In a three-jaw gripper this wedge turns a piston's 30 mm stroke into 17 mm at each jaw, opening them as it rises and closing them as it falls. Heights from the mounting face, jaws closed: each jaw's inner face starts 12 mm from the axis at 117.5 and runs 17 mm outward for every 30 mm down, with a slot 10.4 mm wide for the first 10 mm of depth and 24.4 mm wide for the next 10; its room is 58 mm across, with arms 32 mm wide to radius 67, from 67.5 up to a cover at 117.5. It runs in a 40 mm bush ending at 68, with a 1 mm chamfer at the top of the bore, and seats in the piston at 21.5, held by an M16 by 45 screw with 5 mm under its head and clocked by a 4 mm pin 15.5 mm out; the pull is 23.1 kN, with 150 needed a year.

Each rib slides under 7.7 / sin 29.5° = 15.6 kN, so its faces must be hard while the stem's thread stays tough. Case-hardening steel 16MnCr5 allows both: the head is hardened to 60 HRC and the stem is stopped off. The stem is turned, the head milled, and each rib cut on an angle plate and ground.

Head and stem are one piece, so no joint adds play to the centring. The head is 18 mm high, which leaves 1 mm under the cover when raised. Ribs are 24 mm wide on 10 mm webs, with 0.02 mm of play on each working face. Their roots are R1.5 and their edges chamfered 1.5 mm, to keep clear of the slots' own roots.

The stem is 39.92 mm across and tapers at its end to enter its seal. Its hole is plain for 20 mm before the thread, so the screw stretches over 25 mm and keeps its preload.

CAD program (CadQuery, mm):

```python
"""Wedge."""

from math import hypot, radians, tan
import cadquery as cq

STROKE = 17  # each jaw
TRAVEL = 30  # piston
ROD_D = 40
JAW_ANGLES = (0, 120, 240)
MOUTH = 0.3
TOP_Z = 117.5
POCKET_Z = 67.5
ROOF_Z = 57.5
SEAL_LEAD = 1.5
STATIC_CORD, STATIC_GROOVE_W, STATIC_GROOVE_DEPTH = 1.5, 2, 1.15  # the small O-rings, squeezed by 23%
BUSH_FLANGE_T = 3
BUSH_Z = ROOF_Z - BUSH_FLANGE_T
PIN_D = 4
PIN_DEPTH = 4.2
PIN_CORE = 3.8
PIN_CORE_DEPTH = 5
STOP_Z = BUSH_Z - TRAVEL
ROD_SEAT_DEPTH = 3
ROD_PIN_U, ROD_PIN_RISE = 15.5, 1.5  # the pin sits deeper in the rod, and clear of the screw's seat
ROD_M = 16
ROD_PLAY = 0.08
ROD_LEAD = 0.8  # how far the rod's end is tapered in to enter its seal
ROD_ROOT_R = 1.2
ROD_Z = STOP_Z - ROD_SEAT_DEPTH
WEDGE_Z, WEDGE_TOP = POCKET_Z + 1, TOP_Z - 1 - TRAVEL
HUB_D, HUB_FILLET = 54, 6.5
ROD_FREE, ROD_THREAD, ROD_DEPTH = 20, 44, 48  # a plain first length lets the screw stretch over 25
SCREW_SEAL_D = 20  # O-ring in the rod's end, round the screw
NOSE_U = 12  # where the jaw's slanted end meets the housing's top
HOOK_W, WEB_W, LIP_T, RIB_T = 24, 10, 10, 10
HOOK_ROOT_R, HOOK_EDGE = 1.5, 1.5  # each root is round, and the edge that faces it is chamfered clear of the wheel's run-out
HOOK_PLAY = 0.02
HOOK_GAP = 0.5
WEDGE_U = 60.5  # blunts the ribs' lower ends, which lead into the jaws
FOOT_W = 60
CORE = {4: 3.3, 5: 4.2, 6: 5, 8: 6.8, 10: 8.5, 16: 14}
CLEAR = {5: 5.5, 8: 9, 16: 17}
HOOK = cq.Plane(origin=(NOSE_U, 0, TOP_Z), xDir=(STROKE, 0, -TRAVEL), normal=(TRAVEL, 0, STROKE))


def level(z):
    return cq.Workplane("XY", origin=(0, 0, z))


def below(room, u, v, z):
    """Puts a room on a face that looks down."""
    return room.rotate((0, 0, 0), (1, 0, 0), 180).translate((u, v, z))


def drilling(d, depth, wide_d, wide_depth, point_angle=140, chamfered=False):
    """The room of a drilled hole below z = 0, with the drill's point and a wider first length."""
    r = wide_d / 2
    mouth = [(r + MOUTH, 0), (r, -MOUTH)] if chamfered else [(r, 0)]
    step = [(r, -wide_depth), (d / 2, -wide_depth)]
    point = [(d / 2, -depth), (0, -depth - d / 2 / tan(radians(point_angle / 2)))]
    return (
        cq.Workplane("XZ")
        .polyline([(0, 0), *mouth, *step, *point])
        .close()
        .revolve(360, (0, 0), (0, 1))
    )


def tapping(m, thread, depth):
    """The room of a tapped hole: the thread at its major diameter, and the core hole beyond it."""
    return drilling(CORE[m], depth, m, thread)


def pin_seat(deeper=0):
    """The room of an index pin's reamed hole."""
    return drilling(PIN_CORE, PIN_CORE_DEPTH + deeper, PIN_D, PIN_DEPTH + deeper, chamfered=True)


def wedge_head():
    """The wedge's head: a hub and three arms."""
    height = WEDGE_TOP - WEDGE_Z
    head = level(WEDGE_Z).circle(HUB_D / 2).extrude(height)
    arm = level(WEDGE_Z).box(WEDGE_U, HOOK_W, height, centered=(False, True, False))
    for angle in JAW_ANGLES:
        head = head.union(arm.rotate((0, 0, 0), (0, 0, 1), angle))
    return (
        head.edges("|Z")
        .filter(lambda e: hypot(e.Center().x, e.Center().y) < WEDGE_U)
        .fillet(HUB_FILLET)
    )


rod = (ROD_D - ROD_PLAY) / 2
undercut, back = LIP_T + HOOK_PLAY, LIP_T + RIB_T - HOOK_PLAY
wedge = wedge_head()

# Each arm ends in a slanted T-rib: its back opens the jaw, its two undercuts close it
behind = level(back).box(2 * TOP_Z, FOOT_W, RIB_T, centered=(True, True, False))
grooves = (
    cq.Workplane("YZ")
    .pushPoints([(side * (WEB_W + HOOK_W) / 2, (undercut - HOOK_GAP) / 2) for side in (-1, 1)])
    .rect(HOOK_W, HOOK_GAP + undercut)
    .extrude(TOP_Z)
    .edges("|X")
    .fillet(HOOK_ROOT_R)
)
chamfers = (
    cq.Workplane("YZ")
    .pushPoints([(side * HOOK_W / 2, depth) for side in (-1, 1) for depth in (undercut, back)])
    .polygon(4, 2 * HOOK_EDGE)
    .extrude(TOP_Z)
)
for angle in JAW_ANGLES:
    hook = cq.Location((0, 0, 0), (0, 0, 1), angle) * cq.Location(HOOK)
    for room in (behind, grooves, chamfers):
        wedge = wedge.cut(cq.Workplane(obj=room.val().moved(hook)))

# The stem is the piston rod
stem = (
    cq.Workplane("XZ")
    .polyline([(0, ROD_Z), (rod - ROD_LEAD, ROD_Z), (rod, ROD_Z + SEAL_LEAD), (rod, WEDGE_Z), (0, WEDGE_Z)])
    .close()
    .revolve(360, (0, 0), (0, 1))
)
wedge = (
    wedge.union(stem)
    .edges("%CIRCLE")
    .edges(cq.selectors.NearestToPointSelector((0, 0, WEDGE_Z)))
    .fillet(ROD_ROOT_R)
)
wedge = wedge.cut(below(tapping(ROD_M, ROD_THREAD, ROD_DEPTH), 0, 0, ROD_Z))
wedge = wedge.cut(level(ROD_Z).circle(CLEAR[ROD_M] / 2).extrude(ROD_FREE))
wedge = wedge.cut(
    level(ROD_Z)
    .circle((SCREW_SEAL_D + STATIC_CORD + STATIC_GROOVE_W) / 2)
    .circle((SCREW_SEAL_D + STATIC_CORD - STATIC_GROOVE_W) / 2)
    .extrude(STATIC_GROOVE_DEPTH)
)
wedge = wedge.cut(below(pin_seat(ROD_PIN_RISE), ROD_PIN_U, 0, ROD_Z))

result = wedge
```
